Needed: 1,500 a year of the piece that joins a servo motor to a ball screw module and encloses the coupling between them. Dimensions in mm, x from the module's drive face along the screw's axis.

- Drive face: 28 H7 recess, 2.5 deep; four M4 threads at 20 sideways and 14 up or down from the axis.
- Screw journal: 8 diameter, to x 20.
- Locknut on the screw: 18 diameter, to x -2, inside the recess.
- Coupling: 30 diameter, x 10 to 60. Its clamp screws lie at x 15, 10 below the axis, and x 55, 10 above; both are tightened from the back with the motor on.
- Motor: 54 square, face at x 70, spigot 40, four M4 screws on a 63 circle, 1.27 Nm.
- The coupling's middle, x 28.5 to 41.5, must be visible from above.
- No opening may admit a 10 mm rod.
- Room: 60 square about the axis.
- Dry workshop, 10 to 45 °C.

Two plates joined by a hollow barrel would waste much of a solid bar, so I cast the shape in A356. A gravity die suits 1,500 a year and accepts a sand core, which forms the 34 mm chamber with 2 mm of room round the coupling. The die parts on the axis, with 1.5° draft.

Both end faces are cast with stock and milled, because they set the shafts in line. One has a 27.98 mm spigot, 2.2 mm long so that it cannot bottom in the recess; the other has a 40 H7 recess for the motor. The motor's end has 1.5 mm of stock. On the foot's end face that would stop 0.7 mm short of the spigot's end on the axis, and 1.1 mm short at the spigot's top and bottom, where the draft takes more. The stock there is therefore 4 mm, which leaves at least 1.4 mm to mill off the spigot's end.

The motor plate is 54 mm square and 11 mm thick, with M4 threads right through. The foot is spot-faced to 7.5 mm under its screw heads, which leaves an M4 x 16 screw 8.5 mm of thread in the module. Two 6 mm holes in the back lead a key to the clamp screws, and an 8 mm square window on top shows the coupling's middle. Neither admits a 10 mm rod.

The model, in FreeCAD:

```python
"""Motor flange."""

import math
import FreeCAD as App
import Part
from FreeCAD import Vector

WIDTH = 90
FLANGE_SCREW = (20, 14)
FLANGE_L, PLATE, PLATE_T, PLATE_R = 70, 54, 11, 5
FOOT, FOOT_T, FOOT_SEAT = (50, 44), 9, 7.5
NECK_AT_FOOT, NECK_AT_PLATE = (20, (28, 41), (46, 9)), (20.5, (32, 44), (51, 9))  # barrel's radius, upright box, side fins
OPENING, OPENING_R, OPENING_X = 8, 1.6, 36.5
DRAFT, CAST_STOCK, NECK_BLEND, ROOT_BLEND = 1.5, 1.5, 1.5, 1.2
FOOT_STOCK = 4  # on the foot's end face, where the spigot is milled from it
MOTOR_CIRCLE = 63  # four M4 of a 54 mm servo motor
MOTOR_RECESS = (40, 3)  # H7, for that motor's spigot
SPIGOT_D, SPIGOT_L, SPIGOT_BORE, CHAMBER_D, CHAMBER_X = 27.98, 2.2, 22, 34, 4
SPOT_CUTTER, SPOT_W, SPOT_AT = 32, 3, (30.5, 20)  # back facing under the screw heads
HUB_L = 18.5
HUB_GAP = 13
HUB_X = 10
HUB_SCREW = (5, 10)
HUB_END = HUB_X + 2 * HUB_L + HUB_GAP
KEY_D, KEY_HOLES = 6, [(HUB_X + HUB_SCREW[0], -HUB_SCREW[1]), (HUB_END - HUB_SCREW[0], HUB_SCREW[1])]  # in the back, to both clamp screws
SIDES = (-1, 1)
FLANGE_SCREWS = [(s * FLANGE_SCREW[0], e * FLANGE_SCREW[1]) for s in SIDES for e in SIDES]
X, Y = Vector(1, 0, 0), Vector(0, 1, 0)


def bored(d, depth, x, places):
    """Holes at places (y, z), from a face at x down along -x."""
    return [Part.makeCylinder(d / 2, depth, Vector(x, y, z), -X) for y, z in places]


def drafted(wide, high):
    """Corners (across, z) of a box that narrows both ways from z = 0."""
    top = wide / 2 - math.tan(math.radians(DRAFT)) * high / 2
    return [(wide / 2, 0), (top, high / 2), (-top, high / 2), (-wide / 2, 0), (-top, -high / 2), (top, -high / 2), (wide / 2, 0)]


def cast_plate(start, end, wide, high):
    """A plate across the length, drafted on all four sides, with rounded corners."""
    front = Part.Face(Part.makePolygon([Vector(start, y, z) for y, z in drafted(wide, high)]))
    plate = front.extrude(X * (end - start))
    corners = [e for e in plate.Edges
               if abs(e.CenterOfMass.x - (start + end) / 2) < 0.01 and abs(e.CenterOfMass.z) > high / 2 - 0.1]
    plate = plate.makeFillet(PLATE_R, corners)
    middle = (start + end) / 2
    side = Part.Face(Part.makePolygon([Vector(middle + x, -wide, z) for x, z in drafted(end - start, high)]))
    return plate.common(side.extrude(Y * (2 * wide)))


def neck_section(x, r, upright, fins):
    """Outline of the neck at x: barrel, upright box and side fins, blended except at the parting line."""
    draft = math.radians(DRAFT)
    side, up = Vector(0, math.cos(draft), math.sin(draft)), Vector(0, 0, 1)

    def corner(wide, high):
        z = high / 2 - NECK_BLEND
        c = Vector(0, wide / 2 - math.tan(draft) * z - NECK_BLEND / math.cos(draft), z)
        return [c + side * NECK_BLEND, c + (side + up).normalize() * NECK_BLEND, c + up * NECK_BLEND]

    def notch(normal, along, distance):
        """Blend from a flat, at a distance from the axis, to the barrel."""
        a = distance + NECK_BLEND
        c = normal * a + along * math.sqrt((r + NECK_BLEND) ** 2 - a ** 2)
        outward = c * (1 / (r + NECK_BLEND))
        return [c - normal * NECK_BLEND, c - (normal + outward).normalize() * NECK_BLEND, outward * r]

    fin_root = notch(up, Y, fins[1] / 2)
    box_root = notch(side, Vector(0, -math.sin(draft), math.cos(draft)), upright[0] / 2 * math.cos(draft))[::-1]
    barrel = [fin_root[2], (fin_root[2] + box_root[0]).normalize() * r, box_root[0]]
    quarter = [corner(*fins), fin_root, barrel, box_root, corner(*upright)]

    edges = []
    last = Vector(x, fins[0] / 2, 0)
    for sy, sz in ((1, 1), (-1, 1), (-1, -1), (1, -1)):
        arcs = quarter if sy == sz else [arc[::-1] for arc in quarter[::-1]]
        for arc in arcs:
            a, b, c = [Vector(x, sy * p.y, sz * p.z) for p in arc]
            if last.distanceToPoint(a) > 1e-6:
                edges.append(Part.LineSegment(last, a).toShape())
            edges.append(Part.Arc(a, b, c).toShape())
            last = c
        if sy != sz:
            tip = Vector(x, sy * fins[0] / 2, 0)
            edges.append(Part.LineSegment(last, tip).toShape())
            last = tip
    return Part.Wire(edges)


def flange_casting():
    """The flange as cast, parted at z = 0, with stock on its two end faces."""
    foot = cast_plate(-FOOT_STOCK, FOOT_T, *FOOT)
    plate = cast_plate(FLANGE_L - PLATE_T, FLANGE_L + CAST_STOCK, PLATE, PLATE)
    neck = Part.makeLoft([neck_section(FOOT_SEAT - 1, *NECK_AT_FOOT),
                          neck_section(FLANGE_L - PLATE_T + 1, *NECK_AT_PLATE)], True, True)
    casting = foot.fuse([neck, plate])
    # the neck's roots, inside the outlines of the two plates
    roots = []
    for x, (wide, high) in ((FOOT_T, FOOT), (FLANGE_L - PLATE_T, (PLATE, PLATE))):
        roots += [e for e in casting.Edges if abs(e.CenterOfMass.x - x) < 1
                  and all(abs(v.Y) < wide / 2 - 1 and abs(v.Z) < high / 2 - 1 for v in e.Vertexes)]
    return casting.makeFillet(ROOT_BLEND, roots)


def chamber():
    """The cored room for the coupling, along x, up to the motor face."""
    room = Part.makeCylinder(CHAMBER_D / 2, FLANGE_L - CHAMBER_X, Vector(CHAMBER_X, 0, 0), X)
    return room.makeFillet(2, [e for e in room.Edges if abs(e.CenterOfMass.x - CHAMBER_X) < 0.01])


flange = flange_casting().common(Part.makeBox(FLANGE_L, WIDTH, WIDTH, Vector(0, -WIDTH / 2, -WIDTH / 2)))

# spigot
spigot = Part.makeCylinder(SPIGOT_D / 2, SPIGOT_L - 0.3, Vector(0, 0, 0), -X)
spigot_end = Part.makeCone(SPIGOT_D / 2, SPIGOT_D / 2 - 0.3, 0.3, Vector(0.3 - SPIGOT_L, 0, 0), -X)
flange = flange.fuse([spigot, spigot_end]).removeSplitter()
flange = flange.cut(Part.makeCylinder(SPIGOT_BORE / 2, FLANGE_L, Vector(-SPIGOT_L, 0, 0), X))

# motor face
flange = flange.cut(chamber())
recess_d, recess_depth = MOTOR_RECESS
flange = flange.cut(bored(recess_d, recess_depth, FLANGE_L, [(0, 0)]))
flange = flange.cut(Part.makeCone(recess_d / 2, recess_d / 2 + 0.3, 0.3, Vector(FLANGE_L - 0.3, 0, 0), X))
motor_screw = MOTOR_CIRCLE / 2 * math.cos(math.radians(45))
flange = flange.cut(bored(4, PLATE_T, FLANGE_L, [(s * motor_screw, e * motor_screw) for s in SIDES for e in SIDES]))

# foot
flange = flange.cut(bored(SPOT_CUTTER, SPOT_W, FOOT_SEAT + SPOT_W, [(s * SPOT_AT[0], e * SPOT_AT[1]) for s in SIDES for e in SIDES]))
flange = flange.cut(bored(4.5, FOOT_SEAT, FOOT_SEAT, FLANGE_SCREWS))

# opening in the top and key holes in the back
opening = Part.makeBox(OPENING, OPENING, PLATE / 2, Vector(OPENING_X - OPENING / 2, -OPENING / 2, 0))
opening = opening.makeFillet(OPENING_R, [e for e in opening.Edges if abs(e.CenterOfMass.z - PLATE / 4) < 0.01])
flange = flange.cut(opening)
flange = flange.cut([Part.makeCylinder(KEY_D / 2, PLATE / 2, Vector(x, -PLATE / 2, z), Y) for x, z in KEY_HOLES])

result = flange
Part.show(result)
```
